- Seals and guides an 8 mm floating cable where it enters a pool robot's top cover. The room below is under up to 0.1 bar of suction.
- Datum: cable axis, z up from the underside of the cover's deck, the flat wall round the socket.
- Cover: a socket, open below, runs from z = -9 to z = 4, 24.5 mm across at its mouth and 24.2 at the top. Above it the wall is 2.4 mm thick, with a 21.6 mm hole.
- A rigid plate closes the socket at z = -9, but for a slot 8.4 mm wide from the cable to one edge, by which it slips on from the side.
- The cable's pull is taken elsewhere; outside, it swings in all directions.
- It is threaded onto the cable before the plugs go on, and fitted to the cover from below.
- Chlorine and sun, 40,000 a year.

EPDM is the natural rubber for sun and chlorine, and the shape is moulded round a pin that leaves an 8 mm bore.

The body is 24 mm across and 14.6 mm long, in a socket 13 mm deep. Closing the plate shortens it by 1.6 mm, and it swells against cable and socket. That is a firm squeeze: the free rubber has about 9% more volume than the room round the cable, so the jacket must yield and some rubber bulges into the plate's slot and past the edges. The closing force needs a trial.

A 21.4 mm neck passes the hole. Above it a head up to 24.8 mm wide keeps the piece from being drawn inward; it is soft enough to be pulled through from below. The head has a waist and tapers to 12 mm at its top, 17 mm above the datum, so the cable leaves over soft rubber and not over the edge of the hole.

The model, in OpenSCAD:

```openscad
// Grommet. Threaded on the cable before the plugs are moulded on. The plate squeezes its body in the cover's socket. It has its free length; z = 0 is the underside of the deck.

$fn = 96;

CABLE_D = 8;
CLAMP_DROP = 9;
GROMMET_SQUEEZE = 1.6;
ENTRY_D = 21.6;
GROMMET_R = 12;

bore = CABLE_D / 2;
foot = -CLAMP_DROP - GROMMET_SQUEEZE;
neck = ENTRY_D / 2 - 0.1;
head = [[12, 6.6], [12.4, 8], [11.5, 9.6], [9.5, 10], [9.5, 12], [11, 12.4], [11.4, 14], [10, 16], [6, 17], [bore, 17]];

rotate_extrude()
    polygon(concat(
        [[bore, foot], [GROMMET_R, foot], [GROMMET_R, 4], [neck, 4], [neck, 6.6]],
        head
    ));
```
